Please design the axle for a small plastic roller on the side of a steel lever. The roller is 5 mm long and 8 mm in diameter, with a 4.05 mm bore, and must spin freely without coming off.

The lever is 2 mm thick. Its hole is 2.8 mm, countersunk at 90° to 4.2 mm on the face away from the roller. A fixed plate passes within 0.3 mm of that face, so nothing may project there.

The roller is pressed sideways with up to 70 N, spread over its length. Stay inside the roller's diameter. The mechanism sits in a dry office file and is used by hand. We need 1,000,000 a year.

The axle is held at one end only, so bending settles it. The 70 N acts 2.65 mm from the lever's face and gives 186 Nmm. That is 34 MPa in the 3.8 mm shank and 86 MPa in the 2.8 mm tail, within reach of plated C10C heading steel.

The shank is 5.3 mm long, 0.3 mm more than the roller. Its shoulder stops on the lever, so riveting cannot pinch the roller. In the 4.05 mm bore it leaves 0.25 mm of play.

A 6 mm head, 1.2 mm high, keeps the roller on and stays within its diameter. The tail spreads into the countersink and finishes flush, clear of the passing plate.

CAD program (OpenSCAD, mm):

```openscad
// Roller pin.

$fn = 96;

END_PLAY = 0.15;
ROLLER_PIN = [6, 3.8, 2.8, 1.2];
SINK_D = 4.2;
ROLLER_L = 5;
LEVER_T = 2;

// Half profile, to be revolved:
// the head above, the shank standing on z = 0, the tail below.
module rivet_body(sizes, shank_length, tail_length) {
    head = sizes[0];
    shank = sizes[1];
    tail = sizes[2];
    head_h = sizes[3];
    top = shank_length + head_h;
    fillet_r = head_h * 0.7;

    polygon(concat(
        [
            [0, -tail_length],
            [tail / 2, -tail_length],
            [tail / 2, 0],
            [shank / 2, 0],
            [shank / 2, shank_length],
            [head / 2, shank_length]
        ],
        [
            for (i = [0 : $fn / 4])
                let (a = i * 360 / $fn)
                [head / 2 - fillet_r + fillet_r * cos(a),
                 top - fillet_r + fillet_r * sin(a)]
        ],
        [[0, top]]
    ));
}

// riveted flush in the lever's countersink
module rivet() {
    rivet_h = (SINK_D - ROLLER_PIN[2]) / 2;

    translate([0, -LEVER_T])
        polygon([
            [0, 0],
            [SINK_D / 2, 0],
            [ROLLER_PIN[2] / 2, rivet_h],
            [0, rivet_h]
        ]);
}

rotate_extrude()
    union() {
        rivet_body(ROLLER_PIN, ROLLER_L + 2 * END_PLAY, LEVER_T);
        rivet();
    }
```
